A robot's forearm is lengthened by a hollow piece between its roll hub and its fork.
- Faces 155 mm apart, parallel and concentric. Datum: the roll axis.
- Hub behind: Ø94 recess, deeper than 4; eight M8 threads, 12 deep, on Ø130, the first at 0°; a Ø6 dowel stands out 6 at 22.5°.
- Fork ahead: Ø94 spigot, 4 long; its 12 mm flange is held by eight M8 at the same places, with a Ø6 dowel at 22.5°.
- Screw heads bear on Ø16 washers; the hub's screws are put in from the side.
- Inside: cables, and a 12 mm thick rubber grommet of Ø90, to be squeezed by 2.
- Loads: up to 830 N·m bending and 150 N·m twist.
- Mass here loads the shoulder.
- 400 a year, in welding spatter.

Bending settles the tube and the grommet settles its bore, at Ø88. With 6 mm walls the outside is Ø100, and 830 N·m gives 830,000 / 39,300 = 21 MPa. A356-T6 carries that with ample margin and weighs about a third as much as iron.

Turning it from a Ø150 bar would waste most of the bar. It is sand-cast round a core and then turned at both ends, so faces and pilots run true to each other. The rear flange's inner side is turned too: as cast it would slope with the mould's draft, and the washers need it square.

The flanges differ. The rear one is 12 mm thick and only clamped. The front one holds the fork's threads in aluminium, so it is 17 mm, about two screw diameters.

A 4 mm fillet joins tube and flange. It ends at radius 54, and the washers begin at radius 57, so they sit flat. Between the flanges 126 mm stays open for bringing the screws in from the side. The rear has a 4 mm spigot and the front a 5 mm recess, to match the neighbours.

The model, in build123d:

```python
"""Forearm spacer. X runs forward along the roll axis, with the hub's face at x = 293; angles run from +Y toward +Z."""

import math
from typing import NamedTuple
from build123d import *

AXIS = {"x": Vector(1, 0, 0), "y": Vector(0, 1, 0), "z": Vector(0, 0, 1)}
PITCH = {3: 0.5, 4: 0.7, 5: 0.8, 6: 1.0, 8: 1.25, 10: 1.5, 12: 1.75}
CLEARANCE = {3: 3.4, 4: 4.5, 5: 5.5, 6: 6.6, 8: 9, 10: 11, 12: 13.5}
COUNTERBORE = {3: 6, 4: 7.5, 5: 10, 6: 11, 8: 14, 10: 18, 12: 20}
FIT = 0.04
LEAD = 0.5  # lead-in chamfer


def spot(axis, level, at=(0, 0)):
    """The point at a level on an axis; at is (y, z), (x, z) or (x, y) across it."""
    u, v = at
    return Vector({"x": (level, u, v), "y": (u, level, v), "z": (u, v, level)}[axis])


def spots(axis, level, places):
    return tuple(spot(axis, level, at) for at in places)


def polar(radius, angle, at=(0, 0)):
    return at[0] + radius * math.cos(math.radians(angle)), at[1] + radius * math.sin(math.radians(angle))


def circle_of(count, pcd, start=0, at=(0, 0)):
    return [polar(pcd / 2, start + k * 360 / count, at) for k in range(count)]


class Holes(NamedTuple):
    """Like holes: their mouths, the way in, and size. kind: through, flat, countersunk, reamed (through), tapped (through, port)."""

    at: tuple
    way: Vector
    d: float
    depth: float
    kind: str = "through"

    def moved(self, x=0, y=0, z=0):
        return self._replace(at=tuple(p + Vector(x, y, z) for p in self.at))

    def reversed(self):
        return self._replace(at=tuple(p + self.way * self.depth for p in self.at), way=-self.way)

    @property
    def through(self):
        return self.kind not in ("flat", "reamed", "tapped")

    @property
    def drill(self):
        return round(self.d - PITCH[self.d], 1) if "tapped" in self.kind else self.d - 0.2 * ("reamed" in self.kind)

    @property
    def drill_depth(self):
        return self.depth + {"tapped": 2 * PITCH.get(self.d, 0), "reamed": 1.5}.get(self.kind, 0)

    @property
    def thread(self):
        return 11 if self.kind == "tapped port" else self.depth

    def faced(self, d, stock):
        """The spot faces that these holes start from."""
        return Holes(tuple(p - self.way * stock for p in self.at), self.way, d, stock, "flat")


class Screws(NamedTuple):
    """Like screws: the points under their heads, the way they point, and the thickness that they clamp."""

    name: str
    standard: str
    d: int
    length: int
    at: tuple
    way: Vector
    grip: float

    @property
    def clear(self):
        return Holes(self.at, self.way, CLEARANCE[self.d], self.grip, "countersunk" if self.standard == "ISO10642" else "through")

    @property
    def tapped(self):
        depth = math.ceil(self.length - self.grip + 1.5 * PITCH[self.d])
        return Holes(tuple(p + self.way * self.grip for p in self.at), self.way, self.d, depth, "tapped")

    def tapped_through(self, wall):
        return self.tapped._replace(depth=wall, kind="tapped through")

    def sunk(self, depth):
        return self.clear.faced(COUNTERBORE[self.d], depth)


class Dowel(NamedTuple):
    """A pin that stands half in each of two pieces; way points into the one that it is pressed into. In the other it has play, since a pilot centres the two."""

    d: int
    length: int
    at: Vector
    way: Vector
    play: float = 0.2

    def hole(self, side):
        if side < 0:
            return Holes((self.at,), -self.way, self.d + self.play, self.length / 2 + 1, "flat")
        return Holes((self.at,), self.way, self.d, self.length / 2, "reamed")

    def hole_through(self, side, wall):
        return self.hole(side)._replace(depth=wall, kind="through" if side < 0 else "reamed through")


class Round(NamedTuple):
    """A turned shape: from start along its axis, the steps (diameter, to) of its outside and of its bore."""

    axis: str
    start: float
    outside: tuple
    inside: tuple = ()
    lead: float = LEAD

    @property
    def end(self):
        return self.outside[-1][1]

    def line(self, bore=False):
        """(diameter, level) from start to end, with a lead-in on every edge that stands out."""
        steps, out = (self.inside, -1) if bore else (self.outside, 1)
        points, level = [], self.start
        for k, (d, to) in enumerate(steps):
            first = k == 0 or (d - steps[k - 1][0]) * out > 2 * self.lead
            last = to == self.end if k == len(steps) - 1 else (d - steps[k + 1][0]) * out > 2 * self.lead
            eased = d - 2 * self.lead * out
            points += [(eased, level), (d, level + self.lead)] if first else [(d, level)]
            points += [(d, to - self.lead), (eased, to)] if last else [(d, to)]
            level = to
        return points


X, Y, Z = AXIS.values()
FLANGE_D, FLANGE_THICK, FLANGE_PCD, TUBE_D, TUBE_BORE, SPIGOT_D, SPIGOT_LONG = 150, 12, 130, 100, 88, 94, 4
HUB_FRONT, SPACER_FRONT, FLANGE_FILLET = 293, 448, 4
TAPPED_FLANGE = 17  # the spacer's front flange gives the fork's screws two diameters of thread
SPACER = Round("x", HUB_FRONT - SPIGOT_LONG, ((SPIGOT_D - FIT, HUB_FRONT), (FLANGE_D, HUB_FRONT + FLANGE_THICK), (TUBE_D, SPACER_FRONT - TAPPED_FLANGE), (FLANGE_D, SPACER_FRONT)), ((TUBE_BORE, SPACER_FRONT - SPIGOT_LONG - 1), (SPIGOT_D, SPACER_FRONT)), 1)
SPACER_SCREWS = Screws("Spacer screw", "DIN6900", 8, 25, spots("x", HUB_FRONT + FLANGE_THICK, circle_of(8, FLANGE_PCD)), -X, FLANGE_THICK)
FORK_SCREWS = Screws("Fork screw", "DIN6900", 8, 30, spots("x", SPACER_FRONT + FLANGE_THICK, circle_of(8, FLANGE_PCD)), -X, FLANGE_THICK)
SPACER_DOWEL = Dowel(6, 12, spot("x", HUB_FRONT, polar(FLANGE_PCD / 2, 22.5)), -X)
FORK_DOWEL = Dowel(6, 12, spot("x", SPACER_FRONT, polar(FLANGE_PCD / 2, 22.5)), -X)


def spun(axis, points, at=(0, 0), mode=Mode.ADD):
    """A section of (diameter, level) points, revolved."""
    section = Face(Wire.make_polygon([spot(axis, level, (at[0], at[1] + d / 2)) for d, level in points]))
    return revolve(section, Axis(spot(axis, 0, at), AXIS[axis]), mode=mode)


def bore(axis, d, start, end, at=(0, 0), lead=0):
    """A round seat from its mouth at start, with a lead-in if wanted."""
    step = math.copysign(lead, end - start)
    mouth = [(d + 2 * lead, start), (d, start + step)] if lead else [(d, start)]
    return spun(axis, [(0, start), *mouth, (d, end), (0, end)], at, Mode.SUBTRACT)


def turned(shape, mode=Mode.ADD):
    floor = shape.inside[-1][1] if shape.inside else shape.start
    hollow = [(0, shape.end), (0, floor)] * (floor < shape.end) + shape.line(bore=True)[::-1]
    return spun(shape.axis, shape.line() + hollow, mode=mode)


def drill(*sets):
    """Cuts each set of Holes; threads are plain, at their major diameter."""
    for holes in sets:
        r, core = holes.d / 2, holes.drill / 2
        side = [(r, 0), (r, holes.thread)]
        if holes.kind == "countersunk":
            head = 1.12 * {v: k for k, v in CLEARANCE.items()}[holes.d]
            side = [(head, 0), (r, head - r), (r, holes.depth)]
        if holes.drill_depth > holes.thread:
            side += [(core, holes.thread), (core, holes.drill_depth)]
        tip = holes.drill_depth + core * math.tan(math.radians(20)) * (holes.kind in ("tapped", "reamed"))
        cutter = Solid.revolve(Face(Wire.make_polygon([(u, 0, v) for u, v in [(0, 0), *side, (0, tip)]])), 360, Axis.Z)
        add([Plane(p, z_dir=holes.way).location * cutter for p in holes.at], mode=Mode.SUBTRACT)


def eased(rows, count):
    """Rows at even steps, on curves that pass through the given ones and never overshoot them."""
    steps = [math.hypot(b[0] - a[0], max(abs(v - u) for u, v in zip(a[1:5], b[1:5]))) for a, b in zip(rows, rows[1:])]
    rates = [[(v - u) / h for u, v in zip(a, b)] for a, b, h in zip(rows, rows[1:], steps)]
    slopes = [rates[0], *([2 * p * q / (p + q) if p * q > 0 else 0 for p, q in zip(a, b)] for a, b in zip(rates, rates[1:])), rates[-1]]
    out = []
    for i in range(count):
        s, k = i * sum(steps) / (count - 1), 0
        while k < len(steps) - 1 and s > steps[k]:
            s, k = s - steps[k], k + 1
        t, h = s / steps[k], steps[k]
        out.append([(1 + 2 * t) * (1 - t) ** 2 * a + t * (1 - t) ** 2 * h * p + t * t * (3 - 2 * t) * b + t * t * (t - 1) * h * q for a, b, p, q in zip(rows[k], rows[k + 1], slopes[k], slopes[k + 1])])
    return out


with BuildPart() as spacer:
    turned(SPACER)
    roots = [e for e in spacer.edges().filter_by(GeomType.CIRCLE) if abs(e.radius - TUBE_D / 2) < 0.01]
    fillet(roots, FLANGE_FILLET)
    drill(SPACER_SCREWS.clear, FORK_SCREWS.tapped_through(TAPPED_FLANGE), SPACER_DOWEL.hole_through(-1, FLANGE_THICK), FORK_DOWEL.hole(1))

result = spacer.part
```
